A hand-cranked desk automaton slows its crank through three equal gear stages. This is the driven gear of a stage; with three in each product, 600 are needed a year.

- It must turn once for 2.5 turns of its pinion, 26.25 mm away.
- The pinion has 10 involute teeth, module 1.5, pressure angle 20°, and is 5 mm wide. It is 18.75 mm over the tips and 11.55 mm at the roots. Its teeth are 2.48 mm thick on the 15 mm pitch circle.
- The gear sits on a flat wooden shaft, 6 × 3 mm. One face is glued to a 10 mm plywood washer, which passes the torque on to the next pinion or the crank arm, as the shaft is too thin to carry it.
- The shafts run loosely and can come 0.6 mm closer together. The teeth must not bind then.
- Covers stand 21 mm in front of and behind the shaft's centre.
- The worst torque is 200 N mm, at hand speed, indoors, with waxed teeth.

The ratio and pinion call for 25 teeth of module 1.5, on a pitch circle of 37.5 mm. Laser-cut 5 mm plywood matches the pinion's width and needs no gear cutter.

The small pinion's teeth are thickened by a profile shift, so this gear takes the opposite shift of 0.3 module. It measures 39.45 mm over the tips, which clears the covers by 1.3 mm. The roots are 32.25 mm across, which leaves 26.25 - 9.375 - 16.125 = 0.75 mm over the pinion's tips. A float of 0.6 mm therefore does not bottom the teeth. They are 1.63 mm thick on the pitch circle, which gives 0.6 mm of backlash.

The worst tooth force is 200 / 18.75 = 10.7 N. At the tip of a tooth 3.6 mm high with a 1.88 mm root, that is 13 MPa in bending.

A slot of 3.15 × 6.15 mm seats the gear on its shaft, and the glued washer carries the torque. The laser pierces in a 3.6 mm hole at the slot's middle.

The part in CadQuery (millimetres):

```python
"""Wheel."""

import math
import cadquery as cq

PLY = 3  # the shaft's thickness: sheets are picked within 0.1, and this is set to the batch, so that the slot follows it
THICK_PLY = 5
FIT = 0.15  # play of a tenon in its mortise
NARROWEST = 3.6  # the diameter of the hole in the keyway
MODULE = 1.5
WHEEL_TEETH = 25
PRESSURE_ANGLE = 20
SHIFT = 0.3  # plus on the pinions, minus on the wheels
ADDENDUM = 0.95
DEDENDUM = 1.45
BACKLASH = 0.6  # two flat shafts can float 0.6 toward each other in their holes, which takes up 0.45 of it
PINION_SHARE = 1 / 3  # of the backlash
SHAFT_W = 6


def polar(radius, angle):
    return radius * math.cos(math.radians(angle)), radius * math.sin(math.radians(angle))


def toothed_rim(teeth, shift, thinning):
    """Involute teeth, the first one along +y."""
    pitch, pressure = MODULE * teeth / 2, math.radians(PRESSURE_ANGLE)
    base, tip, root = pitch * math.cos(pressure), pitch + MODULE * (ADDENDUM + shift), pitch - MODULE * (DEDENDUM - shift)
    thickness = MODULE * (math.pi / 2 + 2 * shift * math.tan(pressure)) - thinning

    def half_angle(radius):
        roll = math.acos(min(base / radius, 1))
        return math.degrees(thickness / (2 * pitch) + math.tan(pressure) - pressure - math.tan(roll) + roll)

    flank = (base + tip) / 2
    rim = cq.Workplane("XY").moveTo(*polar(root, 90 - 360 / teeth + half_angle(root)))
    for k in range(teeth):
        middle = 90 + 360 * k / teeth
        rim = (
            rim.lineTo(*polar(root, middle - half_angle(root)))
            .lineTo(*polar(base, middle - half_angle(base)))
            .threePointArc(polar(flank, middle - half_angle(flank)), polar(tip, middle - half_angle(tip)))
            .lineTo(*polar(tip, middle + half_angle(tip)))
            .threePointArc(polar(flank, middle + half_angle(flank)), polar(base, middle + half_angle(base)))
            .lineTo(*polar(root, middle + half_angle(root)))
        )
    return rim.close()


teeth = WHEEL_TEETH
shift = -SHIFT
thinning = BACKLASH * (1 - PINION_SHARE)

rim = toothed_rim(teeth, shift, thinning)
blank = rim.extrude(THICK_PLY)

keyway = (
    cq.Workplane("XY")
    .rect(PLY + FIT, SHAFT_W + FIT)
    .extrude(THICK_PLY)
    .union(cq.Workplane("XY").circle(NARROWEST / 2).extrude(THICK_PLY))  # the beam pierces here
)

result = blank.cut(keyway)
```
